A tree felling head pushes a flat knife through a standing stem. This part is the cutting plate.

- It cuts softwood up to 230 mm thick, with 95.5 kN of thrust from behind.
- Its sides are held in two ribs, 242 mm apart. Each rib has a groove 8 mm deep and 9.4 mm high, with its top 0.2 mm above the plate's upper face.
- Behind, it lies under a steel carrier, against a step 249 mm wide that faces forwards. The carrier's hollow front reaches 17 mm ahead of that step at the middle. It has four M12 threads for the plate's screws: two 55 mm either side of the middle and 16 mm ahead of the step, and two 90 mm either side and 20 mm ahead.
- The edge must end 25 mm beyond the stem before the carrier touches wood.
- The plate's upper face is the height reference.
- It meets bark, grit and frost, and the owner changes it with hand tools from below.
- 60 a year, plus spares.

The length follows from the stroke: 230 + 25 + 17 = 272 mm, so I make it 275.

Grit and bark call for wear steel of 450 HB, 10 mm thick. Both faces are milled to 15°, which puts the edge at mid-thickness, and the edge is ground with coolant to keep its hardness.

Rolled plate varies in thickness, and the grooves don't. So I mill the sides down to 9 mm tongues, measured from the upper face. That leaves 0.4 mm of play in height. At 256.8 mm wide, the blade reaches 7.4 mm into each groove.

The thrust goes from the rear edge straight into the step: 95,500 N / (249 x 10 mm) = 38 MPa. The four M12 screws only hold the blade up and draw it back. They are countersunk from below, so the underside stays flush and a key reaches them.

The part in FreeCAD (millimetres):

```python
"""Blade. y runs back from the edge. z = 0 is the underside, so the upper face, which is the height reference, lies at z = 10."""

import math
import FreeCAD as App
import Part
from FreeCAD import Vector

BLADE_T = 10
BLADE_L = 275
BEVEL = 15
KNIFE_X = 141
RIB_T = 20
GROOVE = 8
TONGUE_T = 9
TONGUE_X = 119
RIB_X = KNIFE_X - RIB_T
BLADE_SCREWS = [(s * x, y) for x, y in ((55, 259), (90, 255)) for s in (1, -1)]
SIDES = (1, -1)


def clearance(m):
    return {8: 9, 10: 11, 12: 13.5}[m]


def through(points, d, t):
    """Holes through a plate that lies on z = 0, countersunk from the underside."""
    bores = []
    r = clearance(d) / 2
    for x, y in points:
        at = Vector(x, y, 0)
        bores.append(Part.makeCylinder(r, t, at))
        bores.append(Part.makeCone(1.12 * d, r, 1.12 * d - r, at))  # for ISO 10642
    return bores


BLADE_X = RIB_X + GROOVE - 0.6
BEVEL_L = BLADE_T / 2 / math.tan(math.radians(BEVEL))
BLADE_BORES = through(BLADE_SCREWS, 12, BLADE_T)

section = [(0, BLADE_T / 2), (BEVEL_L, 0), (BLADE_L, 0), (BLADE_L, BLADE_T), (BEVEL_L, BLADE_T)]
outline = Part.makePolygon([Vector(-BLADE_X, y, z) for y, z in section + section[:1]])
part = Part.Face(outline).extrude(Vector(2 * BLADE_X, 0, 0))

for s in SIDES:
    width = 2 * (BLADE_X - TONGUE_X)
    corner = Vector(s * BLADE_X - width / 2, 0, 0)
    part = part.cut(Part.makeBox(width, BLADE_L, BLADE_T - TONGUE_T, corner))  # sized from the top face, whatever the plate measures

for bore in BLADE_BORES:
    part = part.cut(bore)

result = part.removeSplitter()
Part.show(result)
```
